Two servos face each other at a robot arm's shoulder and drive the upper arm between them. This part carries the torque from one servo's output to the arm; there is one on each side, so 400 a year.

Measure x along the arm from the shoulder axis, and z outward from the arm's middle. The output is a flange, 20.5 across, with its face at z 14. It has a central boss of 8, 1.6 high, with a screw head that stands 1 mm higher, and eight M2 threads on a circle of 16, one of them on x. The threads are 2 mm deep, and the screws, 6 long, come from inside. A spacer fills whatever gap this part leaves before the flange.

The arm is a 20 mm square aluminium profile whose side face is at z 10 and which begins at x 18. Two M5 bolts enter its slot at x 30.5 and 44.5. A plastic cover leaves room 24 wide, up to x 53.

Each servo stalls at 4.1 N m.

The torque acts in the plane of the plate, so a thin flat strip on edge is stiff the right way. I cut it from 2 mm 5052 sheet; flange and profile are both flat, so there is nothing to bend.

It lies straight on the profile, from z 10 to 12. With a 2 mm spacer beyond it, the 6 mm screws have exactly 2 mm left for the flange's threads.

The head is a disc of 22 with eight clearance holes, whose screws locate it, and a hole of 8.2 for the central screw head; the boss itself ends within the spacer. The tail is 16 wide and ends at x 51. Its weakest section is at the first M5 hole, where 5.5 of the 16 mm is gone: the section modulus is 82 mm³, and 4,100 / 82 = 50 MPa at stall. The sheet yields at about 190, so there is no call for a thicker one.

The part in FreeCAD (millimetres):

```python
"""Root plate. Joins a shoulder servo's output to the profile in metal, inside the plastic cover. z = 0 is its face on the profile, at z 10 from the arm's middle."""

import math
import FreeCAD as App
import Part
from FreeCAD import Vector

CLEAR = {2: 2.4, 2.5: 2.9, 3: 3.4, 4: 4.5, 5: 5.5}  # ISO 273, medium
HORN_BOSS = 8
HORN_CIRCLE = 16
HORN_PLAY = 0.1
ROOT_BOLTS = (30.5, 44.5)
ROOT_PLATE_T, ROOT_PLATE_R, ROOT_PLATE_W, ROOT_PLATE_END = 2, 11, 16, 51


def polar(radius, angle):
    return radius * math.cos(math.radians(angle)), radius * math.sin(math.radians(angle))


HORN_ALL = [polar(HORN_CIRCLE / 2, 45 * k) for k in range(8)]


def hole(radius, x=0, y=0):
    return Part.makeCylinder(radius, ROOT_PLATE_T + 2, Vector(x, y, -1))


plate = Part.makeCylinder(ROOT_PLATE_R, ROOT_PLATE_T)
tail = Part.makeBox(ROOT_PLATE_END, ROOT_PLATE_W, ROOT_PLATE_T, Vector(0, -ROOT_PLATE_W / 2, 0))
plate = plate.fuse(tail).removeSplitter()
corners = [e for e in plate.Edges if e.BoundBox.ZLength > ROOT_PLATE_T / 2 and abs(e.CenterOfMass.y) > 1]
plate = plate.makeFillet(2, corners)

holes = [hole(HORN_BOSS / 2 + HORN_PLAY)]
holes += [hole(CLEAR[2] / 2, x, y) for x, y in HORN_ALL]
holes += [hole(CLEAR[5] / 2, x) for x in ROOT_BOLTS]

result = plate.cut(holes)
Part.show(result)
```
